The user of a bench grinder looks at the work through this pane, which stops sparks, grit and chips on their way to the eyes.

It lies in an oval rebate of a plastic frame: 112 × 92 mm and 2 mm deep, with a ledge 2.5 mm wide behind it. The pane may not stand proud of the rebate. Datum is the oval's centre, with the long axis across. Two M3 screws with 5.6 mm heads enter the frame at 19 mm each side of the centre and 33 mm from it toward the frame's hinge. Nothing else holds the pane, and it gets wiped often. Each grinder has two, so plan for 60,000 a year.

Flying grit rules out glass and brittle acrylic, so the pane is polycarbonate. It is flat, and a steel-rule die cuts outline and holes from clear sheet in one stroke, with no mould to pay for.

I use the full 2 mm of the rebate, since thickness is what resists a chip. The oval is 111.2 × 91.2 mm, which leaves 0.4 mm all round for the cut's tolerance and for the pane's growth when warm, and still rests about 2 mm on the ledge. The two holes are 3.4 mm, so the M3 screws pass freely and do not stress their edges. The screw heads cover them with 1.1 mm to spare all round.

The part in CadQuery (millimetres):

```python
"""Shield pane. Y = 0 is in line with the frame's hinge; the oval's centre, the brief's datum, is at Y = 55."""

import cadquery as cq

SHIELD = (116, 96)
SHIELD_Y = 55
PANE_T = 2
PANE_SCREW = (19, 22)


def oval(inset):
    return (
        cq.Workplane("XY")
        .center(0, SHIELD_Y)
        .ellipse(SHIELD[0] / 2 - inset, SHIELD[1] / 2 - inset)
    )


PANE_SCREWS = [(side * PANE_SCREW[0], PANE_SCREW[1]) for side in (1, -1)]

screw_holes = cq.Workplane("XY").pushPoints(PANE_SCREWS).circle(1.7).extrude(PANE_T)

result = oval(2.4).extrude(PANE_T).cut(screw_holes)
```
